Drivers want light at the car's inlet when they plug in at night. The lamp is on a board inside the connector's handle; please carry its light to the front, and keep water out where it leaves.

All distances run along the lens axis from the handle's front face, positive toward the lamp. The nose's floor is 3 mm thick, from −4.5 to −1.5, with a 4.1 mm hole; its front must stay free of bumps, because the car's plug face comes close. A plate from 6.5 to 9 has a 4.6 mm hole and is fitted after the lens, from the lamp's side. The board with the lamp begins at 22.5. No load but the odd poke from the front. −25 to +40 °C, rain; 20,000 a year.

The light has to cross 27 mm and two holes, so the lens is a long rod rather than a window. Clear polycarbonate from a polished mould guides the light along it and isn't brittle when poked.

The rod is 4 mm thick at the floor, where it leaves 0.05 mm a side for adhesive, and it ends level with the floor's front. Toward the lamp it tapers with its draft to about 3.5 mm, so it passes the 4.6 mm hole easily, and stops at 22, half a millimetre short of the board.

A collar, 5.6 mm across and 1.5 mm long, lies against the back of the floor. It sets the depth, gives the adhesive a flat ring to seal on, and keeps the lens from coming out forwards. Against a poke from the front, the bond holds. Parting line and gate are at the collar, away from both end faces.

CAD program (CadQuery, mm):

```python
"""Torch lens."""

from math import radians, tan
import cadquery as cq

DRAFT = 0.6
WALL = 3
WELL_DEPTH = 35.5
NOSE_L = 40
FLOOR = WELL_DEPTH - NOSE_L
SEAT = FLOOR + WALL
TORCH_D = 4
PLUG_OUTLINE = [(22.5, -20), (45, -20), (74, -13), (74, 13), (45, 20), (22.5, 20)]


def peg(d, z0, z1):
    """Round, d across at z0, drafted toward z1."""
    h = abs(z1 - z0)
    return cq.Workplane(
        obj=cq.Solid.makeCone(
            d / 2, d / 2 - h * tan(radians(DRAFT)), h, cq.Vector(0, 0, z0), cq.Vector(0, 0, z1 - z0)
        )
    )


result = (
    peg(TORCH_D, SEAT, FLOOR)
    .union(peg(TORCH_D + 1.6, SEAT + 1.5, SEAT))
    .union(peg(TORCH_D, SEAT + 1.5, PLUG_OUTLINE[0][0] - 0.5))
)
```
